- Job: ties the rear end of a robot's front skirt to the chassis, one on each side.
- Datum: floor level under the robot's middle; x outwards, y rearwards, z up.
- Above: a plate with its underside at z = 194 and two tapped M4 holes at x = 272.5 and 285.5. They lie at y = 112 on the right and y = 148 on the left.
- Below: a cleat on the skirt with an M4 nut at x = 307, z = 61. Its rear face is at y = 128, and it arrives from the front.
- Keep clear of a suspension arm, whose outer face is at x = 286 up to z = 105 and which rises 3 mm, and of a castor that sweeps a 62 mm radius about x = 240, y = 160.
- The skirt's inner wall is at x = 319 near the cleat.
- A 5 mm thick suspension bracket under the same plate reaches out to x = 279.5 and ends at y = 104.
- Knocks of 50 N at the cleat.
- 400 a year, indoors.

A leg straight down from the plate would run into the suspension arm, so the hanger has to step outwards on its way down. I cut that step into the flat blank instead of bending it: the leg's inner edge moves 30 mm outwards between z = 140 and 104, and then passes the castor's sweep by about 1 mm. Only one bend is left, for the flange under the plate.

The flange points forwards on the right. Turned half round, the same piece has it pointing rearwards, which suits the left side's holes, so one part serves both. The flange ends 7 mm from the holes' centres. At 8 mm the right one would end at y = 104, hard against the suspension bracket, with no gap for the scatter of either. At 7 mm it ends at y = 105 and leaves 1 mm, of which the screws' play in their holes can take 0.25 mm.

It is 4 mm S235, laser cut, bent and zinc plated. A 50 N knock fore and aft acts about 125 mm below the bend and gives 6.3 N m. In the 26 × 4 mm section that is 90 MPa. The hole for the cleat's M4 screw is 5.5 mm, which leaves 0.75 mm each way for the formed skirt's scatter.

The part in CadQuery (millimetres):

```python
"""Skirt hanger. It reaches round the suspension arm to the cleat on the skirt's side wall.

Drawn for the right side; y = 0 is the middle of the leg's thickness, 130 mm behind the robot's middle."""

import math
import cadquery as cq

CLEAR = {3: 3.4, 4: 4.5, 5: 5.5, 6: 6.6, 8: 9}  # clearance holes, ISO 273 medium
BASE_W = 650
WALL = 3
DRAFT = 3
SEAM_Z = 112
TOP_Z = 194
SKIRT_FIX_Z = 60
SKIRT_STEEL_T = 4
SKIRT_HANGER_X, SKIRT_HANGER_W, SKIRT_HANGER_KNEE, SKIRT_HANGER_SCREW = 279, 26, (104, 140), (13, -18)
CLEAT_NUT = 12
SLOPE = math.tan(math.radians(DRAFT))

t, (low, high) = SKIRT_STEEL_T, SKIRT_HANGER_KNEE
inner, outer = SKIRT_HANGER_X - SKIRT_HANGER_W / 2, SKIRT_HANGER_X + SKIRT_HANGER_W / 2

# The cleat's nut face, square to the base's drafted wall
inset = WALL + CLEAT_NUT
x = BASE_W / 2 - (SEAM_Z - SKIRT_FIX_Z) * SLOPE - inset * math.cos(math.radians(DRAFT))
z = SKIRT_FIX_Z + inset * math.sin(math.radians(DRAFT))
top, left, right = TOP_Z - 3 * t, x - 11, x + 7

# The flange ends 1 mm behind the suspension bracket
flange = (
    cq.Workplane("YZ", origin=(inner, 0, 0))
    .moveTo(SKIRT_HANGER_SCREW[1] - 7, TOP_Z)
    .lineTo(-1.5 * t, TOP_Z)
    .tangentArcPoint((2 * t, -2 * t))
    .lineTo(t / 2, top)
    .lineTo(-t / 2, top)
    .lineTo(-t / 2, TOP_Z - 2 * t)
    .tangentArcPoint((-t, t))
    .lineTo(SKIRT_HANGER_SCREW[1] - 7, TOP_Z - t)
    .close()
    .extrude(SKIRT_HANGER_W)
)

leg = (
    cq.Workplane("XZ", origin=(0, t / 2, 0))
    .polyline([
        (inner, top), (inner, high), (left, low), (left, z - 9),
        (right, z - 9), (right, low + 6), (outer, high), (outer, top),
    ])
    .close()
    .extrude(t)
    .edges("|Y")
    .edges(cq.selectors.BoxSelector((inner - 1, -t, low - 1), (right + 1, t, high + 1)))
    .fillet(10)
    .edges("|Y and <Z")
    .fillet(5)
)

result = (
    flange.union(leg)
    .faces(">Z")
    .workplane(origin=(SKIRT_HANGER_X, SKIRT_HANGER_SCREW[1], TOP_Z))
    .rarray(SKIRT_HANGER_SCREW[0], 1, 2, 1)
    .hole(CLEAR[4], t)
    .faces(">Y")
    .workplane(origin=(x, t / 2, z))
    .hole(CLEAR[5], t)
)
```
